The front electronics tray of a drone is a 1.5 mm aluminium sheet that sticks out ahead of a crossbeam and carries a camera at its nose. It needs a stiffener underneath, along its centre line.

Distances run forward from the crossbeam's front face.

- The camera's post begins at 194 mm.
- A cross rib lies on top of the tray from 87 to 103 mm.
- Two sealed lids stand on the tray. Anything that comes through the tray must lie inside them, at 12 to 80 mm or 110 to 178 mm, and must not leak.
- Rotor imbalance shakes the tray at up to 43 Hz. With the rib, the tray's first mode must lie clearly above that.
- Rain and spray reach the underside.
- Mass counts. 300 pieces a year.

A closed box gives much stiffness for its mass and needs no tooling. I saw 15 x 15 x 1 mm tube of 6061-T6 to 172 mm, drill it and anodise it. Its second moment is (15⁴ - 13⁴) / 12 = 1840 mm⁴, against 28 mm⁴ for a 100 mm wide strip of the tray. It weighs 26 g.

It runs from 10 to 182 mm, so it nearly reaches the crossbeam and stops 12 mm short of the camera's post. It is bonded to the tray, and four rivets hold it while the glue cures and afterwards. Their 3.3 mm holes lie at 24, 70, 120 and 168 mm, inside the lids and clear of the rib. They go through the upper wall only. Closed-end rivets keep water out. The tray's frequency is still to be tested.

The model, in CadQuery:

```python
"""Tray keel, drawn upside down: the drilled wall, at -z, lies against the tray. x runs back toward the crossbeam, from the keel's middle, which lies 96 mm ahead of the crossbeam's front face."""

import cadquery as cq

RIVET_HOLE = 3.3
RIB_W = 15
RIB_WALL = 1
KEEL_L = 172
KEEL_RIVETS = (-72, -24, 26, 72)


def box_section(w, h, length, wall):
    """Aluminium box section along x."""
    return (
        cq.Workplane("YZ")
        .rect(w, h)
        .rect(w - 2 * wall, h - 2 * wall)
        .extrude(length / 2, both=True)
    )


def stiffener_holes(high, rivets):
    return (
        cq.Workplane("XY", origin=(0, 0, -high / 2))
        .pushPoints([(x, 0) for x in rivets])
        .circle(RIVET_HOLE / 2)
        .extrude(2 * RIB_WALL)
    )


holes = stiffener_holes(RIB_W, KEEL_RIVETS)
beam = box_section(RIB_W, RIB_W, KEEL_L, RIB_WALL).cut(holes)

result = beam
```
